Melt water from a cryostat collects in a bottle that the operator pulls out at the front. We need the housing round that bottle, 400 a year. x runs rearward from the cabinet's front, y left from its centre, z up from the floor.

The front panel, its inside at x 1.5, has an opening from y 24 to 224 and z 125 to 375. The bottle is 90 mm deep, 188 mm wide and 180 mm high, weighs 2.65 kg full, and stands centred on (55, 124).

From above come a 12 mm drain tube at (55, 124) and a 13 mm hose at (73, 124). The tube's tap fills z 311 to 357, and must drip into the open neck.

The plinth's top is at z 95, with M4 threads at x 20 and 80, y 10 and 238, used from above. A lagged pipe crosses behind at x 114. Spilt water must not rust the housing.

This is a five-sided box on legs, laser-cut and folded from 1.5 mm DC01 steel. Powder coating protects it from drips.

The inside matches the panel's opening, 200 × 250 mm, so the bottle slides in without a step and has 6 mm on each side. With the floor at z 125 the neck ends at 305, 6 mm under the tap.

The back wall's inner face is at x 103.5, 3.5 mm behind the bottle. Its outside, at 105, clears the lagged pipe by 9 mm. The front edges stop 0.5 mm short of the panel.

Floor, roof and sides fold forward from the back wall. The floor thus hangs from one bend. A full bottle, 26 N at 48.5 mm, gives 26 × 48.5 / 73.9 = 17 MPa there, so the corners need no weld.

The two sides run on down to the plinth as legs 84 mm wide. Their feet turn outward, where a key reaches the screws from above. Roof holes of 16 and 13.2 mm pass the tube and hose.

CAD program (build123d, mm):

```python
"""Niche."""

from math import radians, sin, tan
from build123d import *

Z = Vector(0, 0, 1)
ADD = Mode.ADD
CUT = Mode.SUBTRACT
PLINTH_TOP = 95
SKIN = 1.5
NICHE_Y, NICHE_Z, NICHE_DEPTH = (24, 224), (125, 375), 105
NICHE_SCREWS = [(x, y, PLINTH_TOP + SKIN) for x in (20, 80) for y in (NICHE_Y[0] - 14, NICHE_Y[1] + 14)]
DRAIN = (55, 124)
HOSE_END = (DRAIN[0] + 18, DRAIN[1])


def spot(axis, u, v, w):
    return Vector({"x": (w, u, v), "y": (u, w, v), "z": (u, v, w)}[axis])


def rounded(points, radii, closed=True):
    """A wire through the points, with its corners rounded."""
    corners = []
    for k, (p, r) in enumerate(zip(points, radii)):
        a, b = (points[k - 1] - p).normalized(), (points[(k + 1) % len(points)] - p).normalized()
        half = radians(a.get_angle(b)) / 2
        corners.append((p + a * (r / tan(half)), p + (a + b).normalized() * (r / sin(half) - r), p + b * (r / tan(half))) if r else (p,))
    edges = []
    for this, following in zip(corners, corners[1:] + corners[:closed]):
        edges += [Edge.make_three_point_arc(*this)] if len(this) > 1 else []
        edges += [Edge.make_line(this[-1], following[0])] if (this[-1] - following[0]).length > 1e-5 else []
    return Wire(edges)


def section(axis, points, level=0):
    return Face(rounded([spot(axis, *p[:2], level) for p in points], [sum(p[2:]) for p in points]))


def prism(axis, points, span, mode=ADD):
    extrude(section(axis, points, min(span)), max(span) - min(span), dir=spot(axis, 0, 0, 1), mode=mode)


def oblong(u, v, r=0):
    return [(u[0], v[0], r), (u[1], v[0], r), (u[1], v[1], r), (u[0], v[1], r)]


def rods(d, places, way, length, mode=ADD):
    add([Solid.make_cylinder(d / 2, length, Plane(origin=p, z_dir=way)) for p in places], mode=mode)


def holes(d, places, way, depth):
    rods(d, places, way, depth, CUT)


def shifted(points, gaps, closed=True):
    """The corners of a line whose sides are each moved to their left by a gap."""
    p = [Vector(*q[:2]) for q in points]
    normals = [Z.cross(b - a).normalized() for a, b in zip(p, p[1:] + p[:closed])]
    out = []
    for k, q in enumerate(p):
        i, j = (k - 1, k) if closed else (max(k - 1, 0), min(k, len(normals) - 1))
        m, n, c = normals[i], normals[j], normals[i].dot(normals[j])
        q += m * gaps[i] if i == j else (m * (gaps[i] - c * gaps[j]) + n * (gaps[j] - c * gaps[i])) / (1 - c * c)
        out.append((q.X, q.Y))
    return out


def folded(axis, points, t, span):
    """Sheet bent at a radius of one thickness; the metal lies to the right of the points."""
    p = [Vector(*q) for q in points]
    left = [(b - a).cross(c - b).Z > 0 for a, b, c in zip(p, p[1:], p[2:])]
    near = [(*q, r) for q, r in zip(points, [0, *(t if k else 2 * t for k in left), 0])]
    far = [(*q, r) for q, r in zip(shifted(points, [-t] * len(p), False), [0, *(2 * t if k else t for k in left), 0])]
    prism(axis, near + far[::-1], span)


def pan(axis, points, level, t, flanges):
    """Sheet with its outside at level and square flanges toward the sign of t: {side: (height, short at its start, short at its end)}."""
    r, up = abs(t), spot(axis, 0, 0, t / abs(t))
    floor = shifted(points, [2 * r * (k in flanges) for k in range(len(points))])
    prism(axis, floor, (level, level + t))
    for k, (height, first, last) in flanges.items():
        a, b = floor[k], floor[(k + 1) % len(floor)]
        run = spot(axis, b[0] - a[0], b[1] - a[1], 0)
        out, start = spot(axis, b[1] - a[1], a[0] - b[0], 0).normalized(), spot(axis, *a, level) + run.normalized() * first
        corners = [start + out * u + up * v for u, v in ((0, 0), (2 * r, 0), (2 * r, height), (r, height), (r, r), (0, r))]
        extrude(Face(rounded(corners, [0, 2 * r, 0, 0, r, 0])), run.length - first - last, dir=run.normalized())


(right, left), (floor, roof), foot = NICHE_Y, NICHE_Z, PLINTH_TOP + SKIN
with BuildPart() as p:
    pan("x", oblong((right - SKIN, left + SKIN), (floor - SKIN, roof + SKIN)), NICHE_DEPTH, -SKIN, {k: (NICHE_DEPTH - 2, 0, 0) for k in range(4)})
    folded("x", [(right, roof - 5), (right, PLINTH_TOP), (right - 22, PLINTH_TOP)], SKIN, (8, 92))
    folded("x", [(left + SKIN, roof - 5), (left + SKIN, foot), (left + 22, foot)], SKIN, (8, 92))
    holes(4.5, NICHE_SCREWS, -Z, SKIN)
    holes(16, [(*DRAIN, roof)], Z, SKIN)
    holes(13.2, [(*HOSE_END, roof)], Z, SKIN)

result = p.part
```
